The clear cover of a sea buoy comes off often, and this seal keeps the water out when it is back on. It sits on a thin round wall: mean radius 64 mm, 2.6 mm thick at the top. Taking the top of that wall as zero, the cover's flat underside comes to rest 5.0 mm above it, on hard stops outside the seal. Five screws pull it down, and between them the cover may stand up to 0.4 mm higher.

There is free space from radius 60.6 to 66.8 mm. The seal must stay on the wall when the cover is lifted, and must not hold on to the cover. Salt water and sunlight through the cover; 1,500 a year.

The cover should lift straight off, so nothing may slide or grip on it: the seal works on its face only. I make a cap of soft silicone, 40 Shore A, which stands sun and salt. A ring with a groove in its underside can be pressed in a simple two-part mould.

The groove is 2.2 mm wide and reaches 3.5 mm down the 2.6 mm wall, so the cap holds itself on. Above the wall it stands 6.3 mm free, and the cover presses it to 5.0: a squeeze of 21%, or 14% where the cover stands 0.4 mm high.

The body is 5 mm wide and narrows to a crown of 3.9. A valley, 1 mm wide and 1.6 deep, splits the crown into two beads. They need less force than one broad face, give two sealing lines and keep the cap from leaning over.

The part in OpenSCAD (millimetres):

```openscad
// Cover gasket. A cap of 40 Shore A that grips the collar; its two beads seal under the
// cover's top, and keep it upright. It is drawn free, with z = 0 at its foot, 3.5 below the
// top of the collar (the thin round wall). COLLAR_TOP, GASKET_LOW, GASKET_SHOULDER and
// COVER_TOP are heights from a level 26 below the collar's top.

$fn = 360;
eps = 0.01;

COLLAR_R = 64;
COLLAR_T = 2.6;
COLLAR_TOP = 26;

GASKET_W = 5;
GASKET_LOW = 22.5;
GASKET_SHOULDER = 27;
GASKET_SQUEEZE = 1.3;
GASKET_GRIP = 0.4;
GASKET_CROWN = 3.9;
GASKET_BEAD_R = 0.7;
GASKET_VALLEY_W = 1;
GASKET_VALLEY_DEPTH = 1.6;

COVER_WALL = 3;
COVER_TOP = 34;

shoulder = GASKET_SHOULDER - GASKET_LOW;
top = COVER_TOP - COVER_WALL + GASKET_SQUEEZE - GASKET_LOW;
foot = GASKET_W / 2;
crown = GASKET_CROWN / 2;
valley = GASKET_VALLEY_W / 2;
lean = atan((foot - crown) / (top - shoulder));  // of the sides above the shoulder

function arc(centre, r, from, to, steps = 12) =
    [for (i = [0:steps])
        let (a = from + (to - from) * i / steps)
        centre + r * [cos(a), sin(a)]];

// Right half of the outline, from the bottom of the valley over the bead to the foot
half = concat(
    arc([0, top - GASKET_VALLEY_DEPTH + valley], valley, -90, 0),
    arc([valley + GASKET_BEAD_R, top - GASKET_BEAD_R], GASKET_BEAD_R, 180, 90),
    arc([crown - GASKET_BEAD_R * tan(45 - lean / 2), top - GASKET_BEAD_R], GASKET_BEAD_R, 90, lean),
    [[foot, shoulder], [foot, 0]]
);

module section() {
    groove = COLLAR_T - GASKET_GRIP;
    difference() {
        polygon(concat(half, [for (i = [len(half) - 1:-1:1]) [-half[i][0], half[i][1]]]));
        translate([-groove / 2, -eps])
            square([groove, COLLAR_TOP - GASKET_LOW + eps]);
    }
}

rotate_extrude()
    translate([COLLAR_R, 0])
        section();
```
